A flat steel door closes the side of a greenhouse robot's electrical bay. This part keeps drips and spray out between door and body.

All from the door's centre:
- Door: 640 × 290 mm, corners 14 mm, steel sheet 1.52 mm thick.
- Opening in the body: 590 × 240 mm.
- Eighteen M5 screws: at x = ±50, ±150 and ±250 with y = ±133, and at x = ±308 with y = 0 and ±100.
- Tightened, the door stands 2 mm off the body at its screws.
- The seal must stay closed midway between screws, where so thin a door bows outwards.
- It stays on the door when the door comes off.
- 5 to 40 °C, constant damp.
- 60 a year.

The thin door decides this: a firm seal would push it away between screws. I choose soft closed-cell EPDM foam, ASTM D1056 grade 2A1, which needs 14 to 35 kPa at a quarter squeeze and takes up hardly any water. It comes self-adhesive, so it stays on the door.

Sheet 3 mm thick closes to 2 mm, a third, where the spacer rings named below stop the door. The frame fills all of the land between opening and door edge, 25 mm wide. At 35 kPa it pushes with 0.88 N per mm of length, and a 25 mm strip of the door bows about 0.15 mm over the 100 mm between screws. The foam is then still squeezed by 28 %.

The laser cuts the frame in one piece, so there is no joint to leak, and no die is needed for 60 a year. Eighteen holes of 9.5 mm hold the spacer rings, through which the screws pass without dragging the foam.

Foam alone would miss the 2 mm gap, for it can't stop the door there. It pushes back with about 88 N per screw, while an M5 screw at only 1 N m pulls with some 1000 N: that would crush the foam far past a third and dent the door inwards. So each screw is tightened on a stainless spacer ring of 5.3 mm bore, 10 mm outside and 2 mm thick. The foam's holes are 0.5 mm smaller than the rings and grip them, so the rings stay on the door too. Beside each hole at least 7 mm of foam is left to seal.

The part in build123d (millimetres):

```python
"""Door gasket."""

from build123d import *

SOFT_SHEET = 3
DOOR_SPACER_D = 10  # a ring round each screw, 2 thick, stops the door
DOOR_SIZE = (640, 290)
DOOR_OPENING = (590, 240)
DOOR_SCREW_PITCH = 100  # close, so that the thin door bears on its gasket all round
DOOR_SCREWS = [((k - 2.5) * DOOR_SCREW_PITCH, z) for k in range(6) for z in (-133, 133)]
DOOR_SCREWS += [(y, k * DOOR_SCREW_PITCH) for y in (-308, 308) for k in (-1, 0, 1)]
TOP = (Align.CENTER, Align.CENTER, Align.MAX)


def holes(plane, points, diameter, depth):
    """Holes into the piece in hand, from a plane that lies on its face."""
    with Locations(*[plane.location * Pos(*p) for p in points]):
        Cylinder(diameter / 2, depth, align=TOP, mode=Mode.SUBTRACT)


outside = DOOR_SIZE
inside = DOOR_OPENING
screws = DOOR_SCREWS
hole = DOOR_SPACER_D - 0.5  # the foam grips the ring

with BuildPart() as frame:
    with BuildSketch():
        RectangleRounded(*outside, 14)
        RectangleRounded(*inside, 10, mode=Mode.SUBTRACT)
    extrude(amount=SOFT_SHEET)
    holes(Plane.XY.offset(SOFT_SHEET), screws, hole, SOFT_SHEET)

result = frame.part
```
